Lower front of a peristaltic pump head, carrying the rotor's front bearing. In mm: x across, y up from the rotor's axis, z forward.

The head's back ends at z 24, 88 wide, down to y −33, bottom corners radius 20. At (±20, −22) it has sockets 9.1 across, 1.5 deep, for 2.9 mm screws.

The bearing, 10 × 19 × 5, starts at z 46 and takes 60 N. A 41 mm rotor plate turns up to z 45.5. A screwdriver must reach the shaft's end, z 57, through a 16 mm hole.

Above, a lifting block's lower edge falls at 31° from y 24.8 to 0.9 at x ±44. Tubes of 4.0 to 11.1 cross at z 33.3, in V-notches, bottom y −10; the back forms the rear halves, on ears at its flanks that reach forward to z 33.25 and down to y −13.4.

M4 screws pass at (±31, −10), their knobs bearing at z 60. Leaks must drain. Ethanol wipes; 2,000 yearly.

The rotor's position sets how hard the tube is squeezed, so this piece must hold the bearing truly. I mould it in PPS with 40% glass, which is stiff and stands ethanol, and mill the bearing seat to 19.01 mm, since a moulded bore would not keep to hundredths.

Two bosses reach 1.5 mm past the seam into the back's sockets and so line up front and back. Their screw heads sit deep inside, 3.5 mm from the bosses' ends, so short screws will do. Two more bosses run from the front wall to the seam and carry the knobs' pressure to the back.

The flanks are cut down behind z 42, so that a tube can be laid in from above; there they form the front halves of the notches, sloping at about 45 degrees. The top follows the block's edge some 0.8 mm below it. Two notches in the bottom, 6 × 3 mm, let leaked liquid out.

The part in CadQuery (millimetres):

```python
"""Head front."""

from math import atan2, degrees, radians, tan
import cadquery as cq

DRAFT, WALL, PLAY = 0.5, 2.6, 0.2
HALF, BOTTOM, TOP, SHOULDER, BEVEL = 44, -33, 77.5, 56, 6
SEAM = 24
FACE_SEAM = 42
BROW = 48.5
NOSE = 60
GABLE, GABLE_Y = 31, 0.4
TUBE_Z, NOTCH_Y, EAR_Y = 33.3, -10, -13.3
DRAINS, DRAIN = [(10, BOTTOM), (-10, BOTTOM)], (6, 3)  # let a split tube's liquid out
MOUNTS = [(31, -10), (-31, -10)]
TIES = [(20, -22), (-20, -22)]
ROLLER_L = 17.5
PLATE_T = 3
H7 = 0.01
ROLLER_Z = SEAM + 0.5
PLATES = (SEAM - PLATE_T, ROLLER_Z + ROLLER_L + 0.5)
BEARING = (10, 19, 5)
BEARING_SEAT, SHOULDERS = BEARING[1] + H7, (PLATES[0] - 0.5, PLATES[1] + PLATE_T + 0.5)
CHANNEL = (34.2, HALF - WALL)
LUG = 9


def ahead(z):
    return cq.Workplane("XY", origin=(0, 0, z))


def pins(spots, d, root, tip):
    """Round bosses or holes along z, d across at the root and narrower by the draft toward the tip."""
    high = abs(tip - root)
    pin = cq.Solid.makeCone(
        d / 2, d / 2 - high * tan(radians(DRAFT)), high,
        cq.Vector(0, 0, 0), cq.Vector(0, 0, 1 if tip > root else -1),
    )
    return ahead(root).pushPoints(spots).eachpoint(lambda loc: pin.moved(loc), True)


def holes(spots, d, start, end):
    return ahead(start).pushPoints(spots).circle(d / 2).extrude(end - start)


CENTRE = [(0, 0)]


def front_outline(inset):
    """The head's outline under the ridge line where the front and the pressure block meet."""
    gap, rise = 0.1 + inset, -0.2 - inset
    side, floor = HALF - gap, BOTTOM + gap
    slope = tan(radians(GABLE))
    apex = GABLE_Y + rise + HALF * slope
    eave = apex - side * slope
    return (
        cq.Sketch()
        .polygon([(-side, floor), (side, floor), (side, eave), (0, apex), (-side, eave), (-side, floor)])
        .vertices("<Y").fillet(20 - gap)
        .reset()
        .vertices(">Y").fillet(15 + rise)
        .reset()
    )


def drains(z):
    """Notches in the lower wall, from the seam at z forward."""
    return ahead(z).pushPoints(DRAINS).rect(DRAIN[0], 2 * WALL + 2).extrude(DRAIN[1], taper=3)


def front_form(inset, end):
    """The front's outer body, or with an inset the room inside it."""
    return (
        ahead(SEAM)
        .placeSketch(front_outline(inset))
        .extrude(BROW - SEAM - inset / 4, taper=DRAFT)
        .faces(">Z").wires().toPending()
        .extrude(end - BROW + inset / 4, taper=degrees(atan2(BEVEL, NOSE - BROW)))
    )


SIDEWAYS = cq.Plane((0, 0, 0), (0, 0, 1), (-1, 0, 0))  # sketches of the head's side: x is the head's z

inner = NOSE - WALL
front = front_form(0, NOSE).cut(front_form(2.4, inner))

# the front halves of the V-notches, and the way for the block
notches = (
    cq.Workplane(SIDEWAYS)
    .polyline([
        (SEAM, EAR_Y - 0.2), (TUBE_Z + 0.05, EAR_Y), (TUBE_Z + 0.05, NOTCH_Y), (39.6, -4), (40.2, -2.4),
        (FACE_SEAM, -1.6), (FACE_SEAM + 0.3, 0), (FACE_SEAM + 0.3, TOP), (SEAM, TOP),
    ])
    .close()
    .extrude(2 * HALF, both=True)
)
front = front.cut(notches)

# room for the rotor's plate and for the tube
room = (
    ahead(FACE_SEAM)
    .center(0, SHOULDER - 2)
    .rect(2 * CHANNEL[1] - 1, 2 * SHOULDER)
    .extrude(SHOULDERS[1] - FACE_SEAM, taper=DRAFT)
)
front = front.cut(room)

front = (
    front
    .union(pins(CENTRE, BEARING[1] + 2 * WALL, inner, SHOULDERS[1]))
    .union(pins(MOUNTS, LUG + 0.5, inner, SEAM))
    .union(pins(TIES, LUG + 0.55, inner + 1, SEAM - 1.5))
    .cut(holes(CENTRE, BEARING_SEAT, SHOULDERS[1], SHOULDERS[1] + BEARING[2] + PLAY))
    .cut(pins(CENTRE, 16, NOSE, SHOULDERS[1]))
    .cut(pins(MOUNTS, 5.1, SEAM, NOSE))
    .cut(pins(TIES, 6.5, NOSE, SEAM + 2))
    .cut(holes(TIES, 3.2, SEAM - 1.5, NOSE))
    .cut(drains(SEAM))
)

result = front
```
